- A small weight that corrects the balance of a fan wheel, placed by hand wherever the balancing machine points.
- It goes on the wheel's front rim: 1.2 mm aluminium sheet turned up at a right angle, 6 mm high overall, with an outside bend radius of 4.2 mm. The rim's outer face is at 157.5 mm radius.
- Nominal correction about 30 g·mm; other amounts must come from the same tooling.
- Must stay put at 1,400 rpm, through years of starts and wiping, without drilling or marking the rim.
- May stand no more than 2 mm outside the rim.
- Air from -30 to 60 °C.
- 20,000 a year at the nominal size.

A spring clip needs no hole and no glue. This one is a U of 0.3 mm carbon steel strip that straddles the rim's edge, with exactly 1.2 mm between its legs. It is cut and formed soft, then hardened so that it springs. The inside bend radii are 0.5 mm or more, over one and a half thicknesses, so the strip doesn't crack.

At 10 mm wide it weighs 0.2 g, which at 157 mm radius corrects 32 g·mm. Only the width changes for other amounts; the bends stay the same.

At 1,400 rpm the clip pulls outward with about 0.7 N. The 2 mm inner leg takes that against the inside of the rim. What could still happen is that it creeps up off the edge. So the outer leg runs 3.1 mm down the rim and ends in a barb bent in by 60°, which snaps behind the rounded heel of the bend. The free barb lies 0.2 mm inside the heel's surface, so it stays pressed on once fitted.

The part in build123d (millimetres):

```python
"""Balance clip. Seated on a rim's edge at the origin; the barb of its outer leg snaps in behind the rim's heel."""

from math import cos, radians, sin, sqrt
from build123d import *

SHEET = 1.2
RIM_H, RIM_BEND = 6, 3
CLIP_W = 10
CLIP_T = 0.3
CLIP_LEG = 2
BARB_BEND, BARB_ANGLE, BARB_TIP, BARB_PRESS = 0.5, 60, 0.55, 0.2


def barb_leg(sheet):
    """The length of a clip's outer leg at which the free barb lies BARB_PRESS within the rim's heel."""
    heel, angle = RIM_BEND + sheet, radians(BARB_ANGLE)
    reach, drop = BARB_BEND * (1 - cos(angle)) + BARB_TIP * sin(angle), BARB_BEND * sin(angle) + BARB_TIP * cos(angle)
    return RIM_H - heel + sqrt((heel - BARB_PRESS)**2 - (heel - reach)**2) - drop


sheet = SHEET

middle = (sheet + CLIP_T) / 2
with BuildPart() as clip:
    with BuildSketch(Plane.XZ):
        with BuildLine():
            inner = Line((-middle, -CLIP_LEG), (-middle, 0))
            loop = JernArc(inner @ 1, inner % 1, middle, -180)
            outer = PolarLine(loop @ 1, barb_leg(sheet), -90)
            barb = JernArc(outer @ 1, outer % 1, BARB_BEND + CLIP_T / 2, -BARB_ANGLE)
            PolarLine(barb @ 1, BARB_TIP, -90 - BARB_ANGLE)
        trace(line_width=CLIP_T)
    extrude(amount=CLIP_W / 2, both=True)

result = clip.part
```
